If a hospital robot loses power, staff pull a knob on its back to free the brakes. This piece holds the knob's control unit to the chassis, so that the plastic cover behind it carries none of the pull. Take the rear edge of the chassis plate's top face as datum. Two M5 threads lie 16 mm ahead of it, 26 mm apart. The unit's axis runs level, 10 mm below the datum, midway between the threads, and its collar seats on a face 58 mm behind the datum. It has a 19 mm threaded body, a 22 mm collar and a nut 25.4 mm across corners. Two brake cables load it with 60 N along its axis. It lives indoors behind the cover, and 200 are needed a year.

A folded strip does this job: a foot on the plate, an arm to the rear and a leg that hangs down with the unit's hole. It is laser-cut from 3 mm galvanised steel, which needs no paint behind the cover, and is 44 mm wide.

The arm climbs 12 mm on its way back. If it ran level, the bend would begin 3 mm below the plate's top and cut into the 19.2 mm hole, whose upper edge is only 0.4 mm below it. With the climb, collar and nut lie wholly on the flat leg.

The 60 N pull acts 23.5 mm below the top of the arm. That makes 1.4 N m on 66 mm³, or 21 MPa, far below the steel's yield. The foot has 5.5 mm holes for its two M5 screws.

The model, in FreeCAD:

```python
"""Release bracket. Holds the brake release to the chassis plate, so that the pull doesn't load the cover.

The datum, the rear edge of the plate's top face, lies at y = 300, z = 225; y points to the rear and z up.
"""

import math

import FreeCAD as App
import Part
from FreeCAD import Vector

RELEASE_Z = 215
UPPER_Z = 220
UPPER_T = 5
FRAME_Z = UPPER_Z + UPPER_T
RELEASE_Y = 358
PANEL_HOLE = 19.2
MOUNT_T = 3
MOUNT_W = 44
MOUNT_HOLES = 26
RELEASE_SCREW_Y = 284
SIDES = (-1, 1)
UP = Vector(0, 0, 1)
ASTERN = Vector(0, 1, 0)


def holes(d, points, out, depth):
    """Round holes, so deep from the face that out points out of."""
    return [Part.makeCylinder(d / 2, depth, Vector(*p), out * -1) for p in points]


def folded(points, thickness, radius):
    """The section of a bent sheet, from the corners of its middle line and its inner bend radius."""
    points = [Vector(0, y, z) for y, z in points]
    ways = [(b - a).normalize() for a, b in zip(points, points[1:])]
    sides, starts, ends = [], [], []
    for s in SIDES:
        normals = [Vector(0, -w.z, w.y) * s for w in ways]
        pairs = zip([normals[0], *normals], [*normals, normals[-1]])
        side = [p + (a + b) * (thickness / 2 / (1 + a.dot(b))) for p, (a, b) in zip(points, pairs)]
        edges = []
        last = side[0]
        for k in range(1, len(points) - 1):
            turn = ways[k - 1].cross(ways[k]).x
            r = radius + thickness * (turn * s < 0)
            half = ways[k - 1].getAngle(ways[k]) / 2
            inward = (ways[k] - ways[k - 1]).normalize()
            start = side[k] - ways[k - 1] * (r * math.tan(half))
            middle = side[k] + inward * (r / math.cos(half) - r)
            end = side[k] + ways[k] * (r * math.tan(half))
            edges.append(Part.LineSegment(last, start).toShape())
            edges.append(Part.Arc(start, middle, end).toShape())
            last = end
        edges.append(Part.LineSegment(last, side[-1]).toShape())
        sides.append(edges)
        starts.append(side[0])
        ends.append(side[-1])
    head = Part.LineSegment(starts[1], starts[0]).toShape()
    tail = Part.LineSegment(ends[0], ends[1]).toShape()
    return Part.Face(Part.Wire([*sides[0], tail, *sides[1][::-1], head]))


def mount_screws(x, y):
    return [(x + j * MOUNT_HOLES / 2, y) for j in SIDES]


t, foot, leg = MOUNT_T, FRAME_Z + MOUNT_T / 2, RELEASE_Y - MOUNT_T / 2
section = folded([(RELEASE_SCREW_Y - 12, foot), (RELEASE_SCREW_Y + 20, foot), (leg, foot + 12), (leg, RELEASE_Z - 18)], t, t)
bracket = section.translated(Vector(-MOUNT_W / 2, 0, 0)).extrude(Vector(MOUNT_W, 0, 0))
bracket = bracket.cut(holes(5.5, [(x, y, FRAME_Z + t) for x, y in mount_screws(0, RELEASE_SCREW_Y)], UP, t))
bracket = bracket.cut(holes(PANEL_HOLE, [(0, RELEASE_Y, RELEASE_Z)], ASTERN, t))

result = bracket
Part.show(result)
```
